When a pond-cleaning robot works along a wall and its tail swings in, a free roller at each rear corner has to meet the wall before any metal does, pressed on by up to 650 N as the tracks slew the machine. It turns about a vertical sleeve, 16 mm outside, which hangs from an arm whose underside is 55 mm above the pond floor and whose tip reaches 16 mm outboard of the sleeve's axis; the sleeve is cut to suit the roller's length, and the moving track passes 68 mm inboard of that axis. The water is fresh and carries grit, nobody greases anything down there, and 40 rollers are needed a year.

A plain disc of HDPE can run straight on the steel sleeve, wet and without grease, and it won't scratch concrete or tear a liner. I turn it from a slice of rod; at 40 a year there is nothing to gain from a mould.

At 100 mm across, it stands 34 mm proud of the arm's tip and still leaves 18 mm to the track. It is 19 mm thick, which keeps it well off the floor. The bore is 16.2 mm, so grit can wash through the 0.2 mm of play. The push gives 650 / (16.2 × 18) = 2.2 MPa in the bore, which is modest for slow, wet running.

Both rims have 3 mm chamfers, so no sharp edge cuts a wall's liner when the machine tilts. The bore's edges are broken by 0.5 mm.

The part in CadQuery (millimetres):

```python
"""Wall roller."""

import cadquery as cq

EDGE = 0.5
ROLLER_D, ROLLER_T = 100, 19
ROLLER_SLEEVE_D = 16

result = (
    cq.Workplane("XY")
    .circle(ROLLER_D / 2)
    .circle((ROLLER_SLEEVE_D + 0.2) / 2)
    .extrude(ROLLER_T)
    .edges(cq.selectors.RadiusNthSelector(-1))
    .chamfer(3)
    .edges(cq.selectors.RadiusNthSelector(0))
    .chamfer(EDGE)
)
```
